Joint between a drone's landing leg and its skid.

- Leg: carbon tube, 40 mm outside, 1.5 mm wall. It comes down to the middle of the skid, square to it, and leans 17 degrees from upright.
- Skid: carbon tube of the same section, 1,230 mm long, level, and unbroken through the joint.
- Datum: where the two axes cross. Foam sleeves of 56 mm start 70 mm to either side along the skid, and they alone should touch the ground.
- Load: 1.28 kN upward in a 2 g landing, that is 1.22 kN along the leg and 0.37 kN across it.
- The leg must not pull out when the aircraft is lifted, even after years of use.
- Mud, water, stones.
- Volume: 100 a year.

Two tubes meet at a right angle and neither may be weakened much. The joint is a solid tee with two bores, milled from 6061, which at 100 a year needs no casting pattern.

The skid runs through a barrel 48 mm across and 90 mm long, which stays clear of the foam. Its underside is 24 mm below the axis against the foam's 28, so it keeps off flat ground. The leg sits 50 mm deep in a square socket with rounded corners. Solid metal 7.8 mm thick separates the two bores, so the leg's end pushes on the tee and not on the skid's thin wall.

Both bores are 40.4 mm. The 0.2 mm all round takes a glass ply and epoxy, which keep carbon and aluminium from corroding each other. The leg's bond covers about 6,300 mm², so 1.28 kN is only 0.2 MPa. A 5.5 mm cross hole takes an M5 bolt that holds the leg if the glue fails.

CAD program (CadQuery, mm):

```python
"""Skid tee. The origin is where the two axes cross; y runs along the skid and z up the leg, so z leans 17 degrees from upright."""

import cadquery as cq

CLEAR = {3: 3.4, 4: 4.5, 5: 5.5, 6: 6.6, 8: 9}
TUBE_BOND = 0.4
LEAD = 0.4  # lead-in chamfer
LEG_D = 40
BOSS_W, BOSS_CORNER, LEG_SEAT, LEG_GRIP, LEG_BOLT = 48, 18, 28, 50, 27  # of the leg's socket, whose width is also the barrel's; the bolt is counted from the seat
TEE_L = 90


def bore(y, z, d, depth):
    """A cylinder along the skid, from y towards -y."""
    return cq.Workplane("XZ", origin=(0, y, z)).circle(d / 2).extrude(depth)


def boss():
    return (
        cq.Workplane("XY", origin=(0, 0, LEG_SEAT))
        .rect(BOSS_W, BOSS_W)
        .extrude(LEG_GRIP)
        .edges("|Z")
        .fillet(BOSS_CORNER)
    )


def tee_side():
    """Seen along the skid."""
    r = BOSS_W / 2
    return (
        cq.Workplane("XZ", origin=(0, BOSS_W / 2, 0))
        .moveTo(-r, LEG_SEAT)
        .lineTo(-r, 0)
        .threePointArc((0, -r), (r, 0))
        .lineTo(r, LEG_SEAT)
        .close()
    )


seat_d = LEG_D + TUBE_BOND

tee = (
    tee_side()
    .extrude(BOSS_W)
    .union(boss())
    .union(bore(TEE_L / 2, 0, BOSS_W, TEE_L))
    .cut(bore(TEE_L / 2, 0, seat_d, TEE_L))
    .cut(cq.Workplane("XY", origin=(0, 0, LEG_SEAT)).circle(seat_d / 2).extrude(LEG_GRIP))
    .faces("<Y or >Y or >Z")
    .edges("%CIRCLE")
    .filter(lambda e: abs(e.radius() - seat_d / 2) < 1e-4)
    .chamfer(LEAD)
    .cut(bore(BOSS_W, LEG_SEAT + LEG_BOLT, CLEAR[5], 2 * BOSS_W))
)

result = tee
```
